In each swing joint of a robot arm, a reducer's cam hub is keyed on a 19 mm motor shaft, and this piece keeps it from creeping along the shaft. Hub face (Ø34) and shaft end lie flush; the shaft has a central M6 thread, and the hub three M3 threads on a 27 mm circle, 120° apart. At one joint the face lies at the bottom of a Ø36 recess. The reducer can push the hub about 300 N either way, in grease, at up to 3,300 rpm. Two go into each robot, so 1,000 a year.

The thrust acts both ways, so the washer has to be screwed to the shaft and to the hub. One M6 through the middle holds it to the shaft, and three M3 hold the hub to it, at about 100 N each.

It is a disc of 34 mm, the hub's own size, which leaves 1 mm all round in the recess. At 4 mm thick it stays stiff between the middle screw and the ring of three. I turn it from free-cutting steel bar, seat face first, since that face must lie flat on the hub and the shaft's end alike.

The holes are 6.6 and 3.4 mm. The M3 heads reach out to 16.25 mm radius, just inside the 0.5 mm chamfer on the rim, so they bear on flat metal.

The model, in build123d:

```python
"""Wave washer."""

import math
from build123d import *

CLEAR = {2.5: 2.9, 3: 3.4, 4: 4.5, 5: 5.5, 6: 6.6}
LEAD_IN = 0.5
WAVE_HUB_D = 34
WASHER_T, WASHER_CIRCLE, WASHER_ANGLES = 4, 27, (60, 180, 300)


def polar(diameter, angles):
    return [(diameter / 2 * math.cos(math.radians(a)), diameter / 2 * math.sin(math.radians(a))) for a in angles]


UP = (Align.CENTER, Align.CENTER, Align.MIN)


def at(spots, z=0, turn=Location()):
    return [Pos(x, y, z) * turn for x, y, *_ in spots]


def bore(places, d, depth):
    """Flat-ended holes that run down the z of each place."""
    add([Solid.make_cylinder(d / 2, depth, Plane.XY.offset(-depth)).moved(place) for place in places], mode=Mode.SUBTRACT)


def top_edges(part):
    return part.faces().sort_by(Axis.Z)[-1].outer_wire().edges()


with BuildPart() as washer:
    Cylinder(WAVE_HUB_D / 2, WASHER_T, align=UP)
    chamfer(top_edges(washer), LEAD_IN)
    Hole(CLEAR[6] / 2)
    bore(at(polar(WASHER_CIRCLE, WASHER_ANGLES), WASHER_T), CLEAR[3], WASHER_T)

result = washer.part
```
